- Closes a drone's slide-in battery for good, and locks it in the aircraft until a thumb frees it. Datum: aircraft centre line, y toward the tail, z up from the floor, mm.
- ABS tray below: rim at z 12.75, half-width 14.7 from y −6 to 70, narrowing to 7 at y 82; walls 1.0.
- Inside: cell top at z 12.05, cell and sensor end at y 53.7. In the middle of the front, from y −6 to 1.5, stands the battery socket, 11 wide over its flange, with its top at z 12.75. Behind it the tray has a partition, y 1.65 to 2.65, of the same height; it backs the socket and must be welded to the lid too. Charge board top at z 5.6, with tray pegs of 1.85 standing 1.0 above it at (±8, 70.7); the board must be held down. The USB-C notch in the tray's rear wall needs closing above z 9.1.
- Aircraft: bay ceiling at z 14. Its tail wall comes down to z 14; the inner face is curved, radius 39 round (0, 33). Behind it the battery is in the open.
- Pull on the lock: 20 N, when a charging lead is tugged out.
- Dry rooms; 100,000 a year.

A lock that flexes at each battery change can be part of the lid, so no spring or separate catch is needed. The lid is a 1 mm ABS moulding, welded to the ABS tray, and leaves 0.25 mm under the bay's ceiling. The weld is made by ultrasound. Flat on flat, the faces would melt unevenly, so a ridge 0.3 mm high and 0.5 mm wide runs under the lid along the tray's rim and partition, and melts into the seam. It is left out over the socket's front and the USB notch, where the tray has no rim.

The latch is a tongue 10 mm wide, 2 mm thick and 23.5 mm long. Its catch rises 1.2 mm and overlaps the inside of the tail wall by 0.95 mm. The catch's face is flat and the wall curved, so its two ends take a tug first; its hold at 20 N is to be tested. A ramp presses the tongue down as the battery slides in.

To free it, the thumb needs about 7 N on the raised pad if the root were rigid, with 7 × 21 / 6.7 = 22 MPa in the tongue; a real root yields a little and asks for less. A cross rib just behind the cell and two short ribs stiffen that root. Sliding the battery in bends the tongue harder than the thumb does, as the wall presses on the catch, nearer the root: 1.5 × 2300 × 2 × 0.95 / 15.2² = 28 MPa. In sharp corners at the root, ABS that is bent at each battery change can crack. So the slots beside the tongue, 1 mm wide, end round, with a radius of 0.49 mm through the tongue's full thickness.

Two hollow posts fit over the tray's pegs and hold the charge board down. A tab closes the USB notch.

The part in build123d (millimetres):

```python
"""Pack lid. Welded onto the tray. Its tongue latches inside the airframe's tail."""

import math
from build123d import *

WALL, RIB, DRAFT = 1.0, 1.0, 1.0
SHUT_OFF = 3.0  # lean of an opening's edges where the mould's halves shut on each other
BOSS_D = 3.6
LID_CHAMFER = 0.4
CHARGE, CHARGE_Y, CHARGE_Z = (25.0, 15.0, 0.8), 73.2, 4.8
CHARGE_HOLES = [(8.0, -2.5), (-8.0, -2.5)]
BOARD_HOLE = 2.0
PACK_X, PACK_FRONT, PACK_KNEE, PACK_END, PACK_TIP = 14.7, -6.0, 70.0, 82.0, 7.0
PACK_Z = 2.05
PACK_H = 10.7
USB_W, USB_H = 9.3, 3.5  # USB-C
LATCH_W, LATCH_T, LATCH_ROOT, LATCH_END, LATCH_GAP = 10.0, 2.0, 55.5, 79.0, 1.0
LATCH_Y = 71.45
LATCH_H = 1.2
LATCH_RAMP = 3.6
LATCH_PIP = 0.9
PAD_L, PAD_H = 4.6, 2.2  # the thumb's pad at the tongue's end
BEAM_X, BEAM_T, BEAM_H, STRINGER_X = 11.2, 1.8, 2.2, 6.8  # ribs under the lid that stiffen the tongue's root
SLOT_END_R = 0.49  # just under half of LATCH_GAP, as two fillets can't take the whole end
RIDGE_W, RIDGE_TIP, RIDGE_H = 0.5, 0.1, 0.3  # melts into the seam when the lid is welded
PARTITION_XS, PARTITION_Y = (-13.5, 10.3), 2.15  # the ridge on the tray's partition, clear of the leads' notch
PLUG_W = 9.0
LID_Z = PACK_Z + PACK_H


def slope(degrees):
    return math.tan(math.radians(degrees))


def shifted(points, y):
    return [(px, py + y) for px, py in points]


def both_sides(shape):
    return [shape, shape.mirror(Plane.YZ)]


def posts(points, d, z0, z1, taper=0.0):
    """Round posts or holes from z0 to z1; with a taper they narrow toward z1."""
    r0, r1 = d / 2, d / 2 - abs(z1 - z0) * slope(taper)
    planes = [Plane((x, y, z0), z_dir=(0, 0, z1 - z0)) for x, y in points]
    return [Solid.make_cone(r0, r1, abs(z1 - z0), p) if taper else Solid.make_cylinder(r0, abs(z1 - z0), p) for p in planes]


def rib(x0, x1, y0, y1, z0, z1, taper=0.0):
    """A block from z0 to z1; with a taper, or one for x and one for y, it narrows toward z1."""
    with BuildPart() as block:
        with BuildSketch(Plane.XY.offset(z0)):
            with Locations(((x0 + x1) / 2, (y0 + y1) / 2)):
                Rectangle(abs(x1 - x0), abs(y1 - y0))
        if taper:
            less_x, less_y = (2 * abs(z1 - z0) * slope(angle) for angle in (taper if isinstance(taper, tuple) else (taper, taper)))
            with BuildSketch(Plane.XY.offset(z1)):
                with Locations(((x0 + x1) / 2, (y0 + y1) / 2)):
                    Rectangle(abs(x1 - x0) - less_x, abs(y1 - y0) - less_y)
            loft(ruled=True)
        else:
            extrude(amount=z1 - z0)
    return block.part.solid()


def wedge(corners, half_width):
    """A profile of y and z, drawn out to both sides."""
    with BuildPart() as prism:
        with BuildSketch(Plane.YZ):
            with BuildLine():
                Polyline(*corners, close=True)
            make_face()
        extrude(amount=half_width, both=True)
    return prism.part


def pack_plan(inset=0.0):
    with BuildSketch() as plan:
        x, tip, knee = PACK_X - inset, PACK_TIP - 0.55 * inset, PACK_KNEE - 0.3 * inset
        Polygon((-x, PACK_FRONT + inset), (x, PACK_FRONT + inset), (x, knee), (tip, PACK_END - inset), (-tip, PACK_END - inset), (-x, knee), align=None)
        fillet(plan.vertices().group_by(Axis.Y)[1], 8 - inset)
        fillet(plan.vertices().group_by(Axis.Y)[0] + plan.vertices().group_by(Axis.Y)[-1], 2 - inset)
    return plan.sketch


top, holes, under = LID_Z + WALL, shifted(CHARGE_HOLES, CHARGE_Y), LID_Z + WALL - LATCH_T
with BuildPart() as ridge:
    loft([Pos(0, 0, LID_Z - h) * pack_plan((WALL - w) / 2) for h, w in ((0, RIDGE_W), (RIDGE_H, RIDGE_TIP))], ruled=True)
    loft([Pos(0, 0, LID_Z - h) * pack_plan((WALL + w) / 2) for h, w in ((0, RIDGE_W), (RIDGE_H, RIDGE_TIP))], ruled=True, mode=Mode.SUBTRACT)
    add(rib(-PLUG_W / 2 - 1, PLUG_W / 2 + 1, PACK_FRONT - 1, PACK_END + 1, LID_Z - 1, LID_Z + 1), mode=Mode.SUBTRACT)  # none over the socket and the USB notch
    add(rib(*PARTITION_XS, PARTITION_Y - RIDGE_W / 2, PARTITION_Y + RIDGE_W / 2, LID_Z, LID_Z - RIDGE_H, math.degrees(math.atan2(RIDGE_W - RIDGE_TIP, 2 * RIDGE_H))))
with BuildPart() as lid:
    extrude(Pos(0, 0, LID_Z) * pack_plan(), amount=WALL, dir=(0, 0, 1), taper=2 * DRAFT)
    add(ridge.part)
    add(rib(-LATCH_W / 2, LATCH_W / 2, LATCH_ROOT - 0.5, LATCH_END, under, LID_Z))
    add(rib(-STRINGER_X - RIB / 2, STRINGER_X + RIB / 2, LATCH_ROOT - 0.5, LATCH_ROOT + LATCH_GAP, under, LID_Z))  # takes the slots' round ends down to the tongue's underside
    with BuildSketch(Plane.XY.offset(under)) as slots:
        with Locations((0, LATCH_ROOT)):
            Rectangle(LATCH_W + 2 * LATCH_GAP, LATCH_END + LATCH_GAP - LATCH_ROOT, align=(Align.CENTER, Align.MIN))
            Rectangle(LATCH_W, LATCH_END - LATCH_ROOT, align=(Align.CENTER, Align.MIN), mode=Mode.SUBTRACT)
        fillet(slots.vertices().group_by(Axis.Y)[0], SLOT_END_R)
    extrude(amount=LATCH_T, mode=Mode.SUBTRACT)
    add(wedge([(PACK_FRONT, top - LID_CHAMFER), (PACK_FRONT + 2 * LID_CHAMFER, top), (PACK_FRONT, top)], PACK_X), mode=Mode.SUBTRACT)
    add(rib(-BEAM_X, BEAM_X, LATCH_ROOT - BEAM_T, LATCH_ROOT, LID_Z, LID_Z - BEAM_H, DRAFT))
    add(both_sides(rib(STRINGER_X, STRINGER_X + RIB, LATCH_ROOT - 0.5, holes[0][1] - BOSS_D / 3, LID_Z, LID_Z - BEAM_H, 0.6 * DRAFT)))
    add(wedge([(LATCH_Y - LATCH_RAMP, top), (LATCH_Y, top), (LATCH_Y, top + LATCH_H), (LATCH_Y - 0.8, top + LATCH_H)], LATCH_W / 2 - 0.5))
    add(rib(-LATCH_W / 2, LATCH_W / 2, LATCH_END - PAD_L, LATCH_END, top, top + PAD_H, 3 * DRAFT))
    with BuildSketch(Plane.YZ):
        with Locations((LATCH_END - PAD_L / 2, top + PAD_H)), GridLocations(1.4, 0, 3, 1):
            Trapezoid(0.9, 0.2, 60, align=(Align.CENTER, Align.MIN))
    extrude(amount=LATCH_W / 2 - 0.5, both=True)
    add(rib(1.2 - LATCH_W / 2, LATCH_W / 2 - 1.2, LATCH_END - PAD_L + 1.2, LATCH_END - 1.2, under, top + PAD_H - 1.2, DRAFT), mode=Mode.SUBTRACT)
    add(rib(-1, 1, LATCH_END - 1.2, LATCH_END, under, under - LATCH_PIP, 3 * DRAFT))
    add(posts(holes, BOSS_D + 0.2, CHARGE_Z + CHARGE[2], LID_Z + 0.3, -DRAFT))
    add(posts(holes, BOARD_HOLE, CHARGE_Z + CHARGE[2], LID_Z - 0.2, DRAFT), mode=Mode.SUBTRACT)
    half = USB_W / 2 + USB_H * slope(SHUT_OFF) - 0.1
    add(rib(-half, half, PACK_END - 0.2 - RIB, PACK_END - 0.2, CHARGE_Z + CHARGE[2] + USB_H, LID_Z + 0.3, (-SHUT_OFF, -DRAFT)))  # closes the USB notch
    add(both_sides(rib(PLUG_W / 2 + 2.5, PACK_X - 3.5, PACK_FRONT + WALL + 0.15, PACK_FRONT + WALL + 0.15 + RIB, LID_Z - 1, LID_Z + 0.3, -DRAFT)))  # locate the lid

result = lid.part
```
